A standard hobby servo is held by one end only, in a U-shaped holder on a moving frame. Design the clamp that closes on it. Pupils must be able to change the servo without taking the frame apart.

Measure u along the case from the servo's shaft, v across, and w outward from the holder's face. The case is 20 mm wide, ends at u = 30.5 and runs on outward to w = 27. Its ear reaches from there to u = 37.5, is 18.5 wide, and lies flush with the holder's face. The holder's face spans u = 18 to 36.7 and v = ±16. It has captive M2 nuts at u = 24.5, v = ±13.1, which begin 3 mm behind the face and are 1.6 mm thick, and the screws can only be reached from outside.

At stall the servo's gear pushes sideways with 111 N, 27 mm behind the holder's face, and tries to rock the case. One per robot, 50 robots a year.

If the clamp sat flat on the holder, the ear might stay loose. So it is relieved by 0.4 mm, except at two heels near u = 19 and where it bears on the ear. The screws lie between those places, and tightening them squeezes the ear.

It is a U, 32 mm wide (34 beside the screws) and 9 mm deep, matching the holder's outline, with walls of 5.8 mm beside the case. Two pairs of lands, 2 mm wide, grip the case with 0.04 mm of crush a side. With the holder's own grip on the other side of the ear, they resist the rocking. Their sloped starts let the clamp slide on.

The M2 heads sit in 4.2 mm counterbores in the outer face, so two screws release the servo. 6.4 mm of plastic is left under each head. M2 x 12 screws end 5.2 mm behind the holder's face, just through the nuts.

It is printed solid in PETG with its outer face on the bed.

The model, in CadQuery:

```python
"""Servo clamp. The origin is on the servo's shaft, in the plane of the holder's face; x is -u, y is v and z is -w, so the clamp lies below z = 0."""

import cadquery as cq

PLAY = 0.2  # a side, where printed pieces are pushed together
CRUSH = 0.04
LAND_W = 2
CLEAR = {2: 2.4, 2.5: 2.9, 3: 3.4, 4: 4.5, 6: 6.6}  # clearance holes
HEAD_D = {2: 3.8, 2.5: 4.5, 3: 5.5, 4: 7, 5: 8.5, 6: 10}  # ISO 4762 heads
SERVO_FAR = 30.5
SERVO_W = 20
SERVO_UP = 8.5
EAR_W = 18.5
HOLD_W = 32
HOLD_NEAR = 18
HOLD_FAR = 36.7
CLAMP_L = 9
HOLD_SCREW, HOLD_PAD = (-24.5, 13.1), (8, 5, 1)  # the bevelled pads on the sides: height, length, rise
CLAMP_SEAT = 6.8
HOLD_LANDS = (-27.8, -19.5)
CLAMP_HEEL, CLAMP_RELIEF = 2.5, 0.4
SIDES = (1, -1)  # right, left


def block(xs, ys, zs):
    size = [abs(b - a) for a, b in (xs, ys, zs)]
    return cq.Workplane("XY").box(*size).translate((sum(xs) / 2, sum(ys) / 2, sum(zs) / 2))


HOLD_SPOTS = [(HOLD_SCREW[0], s * HOLD_SCREW[1]) for s in SIDES]


def servo_grip(length, pad_z, top=HOLD_FAR):
    """A length of the U that holds the servo by its far end, in the servo's own frame; it runs from the ears' plane down."""
    wall = SERVO_W / 2 + PLAY
    grip = block((-top, -HOLD_NEAR), (-HOLD_W / 2, HOLD_W / 2), (-length, 0)).edges("|Z and <X").fillet(5)
    for side in SIDES:
        face = cq.Plane((HOLD_SCREW[0], side * HOLD_W / 2, pad_z), (1, 0, 0), (0, side, 0))
        grip = grip.union(cq.Workplane(face).rect(*HOLD_PAD[:2]).extrude(HOLD_PAD[2], taper=45))
    grip = grip.intersect(block((-2 * HOLD_FAR, 2 * HOLD_FAR), (-HOLD_W, HOLD_W), (-length, 0)))
    grip = grip.cut(block((-SERVO_FAR - PLAY, 0), (-wall, wall), (-length, 0)))
    for x in HOLD_LANDS:  # lands with a lead-in grip the case, so that the tooth force cannot rock it
        for side in SIDES:
            grip_y = side * (SERVO_W / 2 - CRUSH)
            land = (
                cq.Workplane("YZ", origin=(x - LAND_W / 2, 0, 0))
                .polyline([(side * wall, 0), (grip_y, -1.5), (grip_y, -SERVO_UP), (side * wall, -CLAMP_L)])
                .close()
                .extrude(LAND_W)
            )
            grip = grip.union(land)
    return grip


def servo_clamp(top):
    """It stands on two heels and on the servo's ear, so that the screws between them squeeze the ear."""
    outer = cq.Plane((0, 0, -CLAMP_L), (1, 0, 0), (0, 0, -1))
    clamp = (
        servo_grip(CLAMP_L, 2 - CLAMP_L, top)
        .copyWorkplane(cq.Workplane(outer))
        .pushPoints(HOLD_SPOTS)
        .cboreHole(CLEAR[2], HEAD_D[2] + 2 * PLAY, CLAMP_L - CLAMP_SEAT)  # the heads face outward, where a key reaches them
    )
    for side in SIDES:
        clamp = clamp.cut(
            block((-HOLD_FAR, -HOLD_NEAR - CLAMP_HEEL), (side * EAR_W / 2, side * HOLD_W), (-CLAMP_RELIEF, 0))
        )
    return clamp


result = servo_clamp(HOLD_FAR)
```
